Hold a battery pack up against the underside of a rover's deck. Datum: the middle of the pack on the deck's face, depth downward.

The pack is 111 (x) x 68 (y) x 20 deep and weighs 0.3 kg. Two 3.8 mm leads leave its front long side (y = -34) at x = 22 and 27. The deck has M3 threads, 7 deep, at x = ±50, y = ±39. A circuit board's edge is at y = -44. The cover below leaves 36 mm of depth and x = ±63, but cables cross under the pack from 26.8 mm down.

It warms up when driving hard, and it must come out with an ordinary key for replacement. Bumps reach about 3 g, so allow 9 N. Two rovers a year, one each.

An open box over the pack, printed in PETG, is quick at two a year and doesn't conduct if a lead chafes.

The pocket is 0.3 mm larger than the pack at each side and 21 deep, 1 more than the pack. In a pocket of just 20, a pack 0.3 mm thinner rattles, and one 0.3 mm thicker is squeezed and keeps the posts off the deck. Strips of soft foam, 2 mm thick, are stuck to the floor beside the windows and press the pack against the deck. They are squeezed to 1 mm, or to between 0.7 and 1.3 with such packs. Walls are 2 mm and the floor under the pack is 3. With the pocket that makes 24 mm, 2.8 short of the cables.

Four 9 mm posts stand at the deck's threads. M3 x 30 screws run through them, with 6 mm in the deck, and pull the posts straight against it, so the box isn't bent. The front posts end at y = -43.5, half a millimetre short of the board. On a bump each screw holds about 2 N.

Two windows, 39.5 x 48, let heat out. A 15 mm gap in the front wall passes both leads. Printed floor down, it needs no support.

The model, in build123d, leaves out the foam:

```python
"""Battery cage."""

from build123d import *

BATTERY_LEADS = (22, 27)  # where they cross the board's rear edge
PACK = (111, 68, 20)
FOAM_ROOM = 1  # under the pack, for 2 mm strips of soft foam that press it against the deck
CAGE_WALL = 2
CAGE_H = 24
CAGE_SCREWS = [(x, y) for x in (-50, 50) for y in (-PACK[1] / 2 - 5, PACK[1] / 2 + 5)]
UP = (Align.CENTER, Align.CENTER, Align.MIN)
CUT = Mode.SUBTRACT


def block(xs, ys, zs, mode=Mode.ADD):
    with Locations((sum(xs) / 2, sum(ys) / 2, sum(zs) / 2)):
        Box(abs(xs[1] - xs[0]), abs(ys[1] - ys[0]), abs(zs[1] - zs[0]), mode=mode)


w, d, h = PACK
h += FOAM_ROOM  # the pocket's depth
with BuildPart() as cage:
    Box(w + 0.6 + 2 * CAGE_WALL, d + 0.6 + 2 * CAGE_WALL, CAGE_H, align=UP)
    with Locations(*CAGE_SCREWS):
        Cylinder(4.5, CAGE_H, align=UP)
        Cylinder(1.7, CAGE_H, align=UP, mode=CUT)
    Box(w + 0.6, d + 0.6, h, align=UP, mode=CUT)
    with Locations((-w / 4 + 2, 0), (w / 4 - 2, 0)):
        Box(w / 2 - 16, d - 20, CAGE_H, align=UP, mode=CUT)
    block((BATTERY_LEADS[0] - 5, BATTERY_LEADS[1] + 5), (-d, 0), (0, h), CUT)  # the leads pass here

result = cage.part
```
